We need a post that holds up a rack plate in the base of a microplate robot. Four posts stand under each of two plates, 105 mm apart lengthwise and 184 mm across.

Take the chassis's top as zero. The chassis is a 6 mm aluminium plate, and the rack plate, also 6 mm, has its underside at 83 mm. Both must be removable with hand tools, from outside the pair. Some posts pass through 14 mm holes in a drip tray and mustn't touch it.

A full rack weighs 60 N. If it is set down on its outer edge, 38 mm beyond the outer posts, that pair takes 60 x 143 / 105 = 82 N and the inner pair is pulled up with 60 x 38 / 105 = 22 N. Design each post for the whole of either load. Spilled liquid and 70% ethanol may run down it. Quantity: 3,200 a year.

The post has to keep two plates 83 mm apart, and it must hold in pull as well as in push. A plain round bar with a thread in each end does both, and every post is the same either way up.

I cut it from 12 mm aluminium 6061-T6 bar, then face and tap each end in a collet. At 12 mm it stands 1 mm clear all round in the tray's 14 mm holes.

Each end has an M4 thread 13 mm deep. A countersunk M4 x 16 screw through a 6 mm plate enters 10 mm, so it tightens on the plate before it reaches the end of the thread.

The weakest section is the ring round the thread at each end face, where the chamfer leaves 11 mm: π/4 x (11² - 4²) = 82 mm². The 82 N load gives 1.0 N/mm² there, so strength doesn't set the diameter. The rims have 0.5 mm chamfers.

CAD program (OpenSCAD, mm):

```openscad
// Post.

$fn = 96;

FOOT_H = 3;
DECK_WALL = 4;
DECK_Z = 112;
CHASSIS_T = 6;
FLOOR_SEAT_Z = FOOT_H + 4;
FLOOR_SPACER = 6;
FLOOR_Z = FLOOR_SEAT_Z + FLOOR_SPACER;
CHASSIS_Z = FLOOR_Z + CHASSIS_T;
RACK_T = 6;
RACK_Z = DECK_Z - DECK_WALL;
POST_D = 12;
POST_THREAD = 13;
POST_H = RACK_Z - RACK_T - CHASSIS_Z;
POST_CHAMFER = 0.5;
THREAD_D = 4;
PITCH = 0.7;  // M4
eps = 0.01;

// A hole down from the origin.
module drill(d, depth) {
    translate([0, 0, -depth])
        cylinder(d = d, h = depth + eps);
}

// Blind threads, with the core hole two pitches deeper.
module tap(d, depth) {
    drill(d, depth);
    drill(d - PITCH, depth + 2 * PITCH);
}

// A cylinder with both rims chamfered.
module round_(d, h, c) {
    rotate_extrude()
        polygon([
            [0, 0],
            [d / 2 - c, 0],
            [d / 2, c],
            [d / 2, h - c],
            [d / 2 - c, h],
            [0, h]
        ]);
}

difference() {
    round_(POST_D, POST_H, POST_CHAMFER);
    translate([0, 0, POST_H])
        tap(THREAD_D, POST_THREAD);
    mirror([0, 0, 1])
        tap(THREAD_D, POST_THREAD);
}
```
